This bracket ties a ball nut to the table above it and strikes the end stops; x and z count from the screw's axis, y from the nut's flange face. The nut has an 11 mm body, 11 long, and a flange 23 by 11 by 3.5 on two M2.5 screws at x ±8.5, and must centre itself on the screw before they are tightened; the table's underside at z 9 has a pocket 27.6 by 13.05, 0.8 deep, and M3 screws at x ±9, y 2.5 and 10.5. It runs in a channel with walls at x ±14.5 and floor at z −8, corners rounded 3 mm, over screw heads up to z −5.9 on the right, and meets 10 mm buffers at x −7, up to z −4.2, at both ends, one beyond the flange; a stalled motor pushes 295 N, and 500 are made a year.

The nut's axis must stand true to the table, so flange face and top are milled in one set-up. I use 303 stainless, which machines well and needs only passivating.

The block is 25 mm wide and 13 long and fills the pocket lengthwise with 0.05 mm to spare. Its bore is 11.4 mm, which lets the nut float 0.2 mm all round until its flange is tight. The bore would break through the underside, so I open it there with a 7 mm slot.

The right leg ends at z −5.5, 0.4 mm above the screw heads. The left leg goes down to z −7.5, half a millimetre off the floor and 0.3 off its rounded corner, to meet the buffers. At the flange end a toe, 1.6 mm high, runs 3.5 mm forward under the flange and ends level with its outer face, so the stop's push does not fall on the nut alone.

CAD program (FreeCAD, mm):

```python
"""Nut bracket. The nut's flange seats on z = 0. Here y is the height from the screw's axis (the brief's z), and z runs along the screw (the brief's y)."""

import FreeCAD as App
import Part
from FreeCAD import Vector

AXIS_Z = 15  # the screw's axis; this, ROOF_Z, BRACKET_LOW, BRACKET_TOP, STRIKER_LOW and STRIKER_TOP are heights above the underside of the stage's base
EDGE = 0.3  # broken edges and lead-ins
PITCH = {1.6: 0.35, 2: 0.4, 2.5: 0.45, 3: 0.5, 4: 0.7}  # ISO coarse threads
MOUTH = 0.4  # a tapped hole is countersunk this much over its size
ROOF_Z = 24
NUT_D = 11
NUT_FLANGE_T = 3.5
NUT_HOLES = [(-8.5, 0), (8.5, 0)]
BRACKET_W = 25
BRACKET_L = 13
BRACKET_LOW = 9.5
BRACKET_MOUTH = 7
NUT_FLOAT = 0.2  # all round the nut, so that it centres itself on the screw before its flange is tightened
STRIKER_LOW, STRIKER_TOP = 7.5, 9.1  # the left leg, which meets the buffers, and its toe under the flange
BRACKET_SCREWS, BRACKET_TAP, NUT_TAP = [(x, y) for x in (-9, 9) for y in (-4, 4)], 5.6, 6  # thread depths
NEST_DEEP = 0.8
BRACKET_TOP = ROOF_Z + NEST_DEEP


def rod(d, z0, z1, origin, out):
    """A cylinder from z0 to z1, measured from origin along out."""
    return Part.makeCylinder(d / 2, z1 - z0, origin + out * z0, out)


def slab(x0, y0, z0, x1, y1, z1):
    """A box between two corners."""
    return Part.makeBox(x1 - x0, y1 - y0, z1 - z0, Vector(x0, y0, z0))


def lead_in(d, origin, out, size=EDGE):
    """A 45 degree chamfer in the mouth of a hole that runs down from origin, against out."""
    return Part.makeCone(d / 2 - 0.1, d / 2 + size, size + 0.1, origin - out * (size + 0.1), out)


def drill_depth(size, thread):
    """How deep the core hole of a blind thread goes."""
    return thread + 1.6 * PITCH[size]


def tapped(size, thread, origin, out):
    """The cutter for a blind tapped hole down from origin, in a face whose normal is out."""
    thread_hole = rod(size, -thread, 0, origin, out)
    core_hole = rod(size - PITCH[size], -drill_depth(size, thread), 0, origin, out)
    return thread_hole.fuse([core_hole, lead_in(size, origin, out, MOUTH / 2)])


bracket = slab(-BRACKET_W / 2, BRACKET_LOW - AXIS_Z, 0, BRACKET_W / 2, BRACKET_TOP - AXIS_Z, BRACKET_L)
bracket = bracket.fuse(slab(-BRACKET_W / 2, STRIKER_LOW - AXIS_Z, 0, 0, 0, BRACKET_L))
bracket = bracket.cut(Part.makeCylinder(NUT_D / 2 + NUT_FLOAT, BRACKET_L + 2, Vector(0, 0, -1)))
bracket = bracket.cut(slab(-BRACKET_MOUTH / 2, -NUT_D, -1, BRACKET_MOUTH / 2, 0, BRACKET_L + 1))
bracket = bracket.removeSplitter()

top_edges = [e for e in bracket.Edges if e.CenterOfMass.y > BRACKET_TOP - AXIS_Z - 0.001]
bracket = bracket.makeChamfer(EDGE, top_edges)

toe = slab(-BRACKET_W / 2, STRIKER_LOW - AXIS_Z, -NUT_FLANGE_T, -BRACKET_MOUTH / 2, STRIKER_TOP - AXIS_Z, 0)
bracket = bracket.fuse(toe).removeSplitter()

for x, y in NUT_HOLES:
    bracket = bracket.cut(tapped(2.5, NUT_TAP, Vector(x, y, 0), Vector(0, 0, -1)))
for x, z in BRACKET_SCREWS:
    origin = Vector(x, BRACKET_TOP - AXIS_Z, BRACKET_L / 2 + z)
    bracket = bracket.cut(tapped(3, BRACKET_TAP, origin, Vector(0, 1, 0)))

result = bracket.removeSplitter()
Part.show(result)
```
